An opening of 705 x 336 mm in a robot's steel deck needs a removable lid that keeps out rain and hose spray. The deck is 430 mm wide. A 6 mm foam gasket lies between the two, and 4 mm steel spacers round the screws stop the squeeze.

Twelve M6 screws hold the lid. From the opening's centre they stand 203 mm to either side, five a row at a pitch of 182.25 mm, and one at each end, 364.5 mm along the centre line. A tool tray sits above: its stiffeners, 40 mm wide and centred 120 mm to either side, pass 10 mm over the deck, and its cross rails stand 386 mm behind and 381 mm ahead of the centre. The lid carries no load except the gasket's. Yearly need: 60.

With the gasket squeezed to 4 mm there are only 6 mm left under the tray's stiffeners, so the lid is a flat plate without ribs or folded edges. At 3 mm thick its top is 7 mm above the deck, 3 mm clear. The screw heads need more than that, but no screw's centre is nearer than 63 mm to a stiffener.

I laser-cut it from 5052 aluminium and powder coat it. It weighs 753 x 428 x 3 mm x 2.68 g/cm³ = 2.6 kg; steel of that thickness would weigh 7.6 kg, and one person has to lift it out.

It overlaps the opening by 24 mm at the ends and 46 mm at the sides, which leaves 11 to 12 mm of plate outside the screw centres. That keeps it 4 mm or more from the tray's rails and 1 mm inside the deck's edges. The corners have a 10 mm radius. The holes are 6.6 mm, so that all twelve screws find their nuts.

CAD program (build123d, mm):

```python
"""Main lid."""

from build123d import *

SIDES = (-1, 1)  # right, left
CLEAR = {3: 3.4, 4: 4.5, 5: 5.5, 6: 6.6, 8: 9, 10: 11, 12: 13}  # clearance holes
HATCHES = [(-275, 430), (536, 625)]  # from and to along the deck
HATCH_N, LID_N, LID_T, LID_LAP, LID_SCREW_N = 168, 214, 3, 24, 203
LID_SCREWS = (5, 2)  # along each side of each lid
GASKET_HOLE = 9.6


def lid_screws(k):
    """Screws of a lid, about its middle: a row along each side and one at each end."""
    half = (HATCHES[k][1] - HATCHES[k][0] + LID_LAP) / 2
    row = [-half + 2 * half * i / (LID_SCREWS[k] - 1) for i in range(LID_SCREWS[k])]
    return [(x, s * LID_SCREW_N) for s in SIDES for x in row] + [(-half, 0), (half, 0)]


k = 0
thickness = LID_T
open_middle = False

length = HATCHES[k][1] - HATCHES[k][0]
with BuildPart() as plate:
    with BuildSketch():
        RectangleRounded(length + 2 * LID_LAP, 2 * LID_N, 10)
        if open_middle:
            RectangleRounded(length, 2 * HATCH_N, 10, mode=Mode.SUBTRACT)
        with Locations(*lid_screws(k)):
            Circle((GASKET_HOLE if open_middle else CLEAR[6]) / 2, mode=Mode.SUBTRACT)
    extrude(amount=thickness)

result = plate.part
```
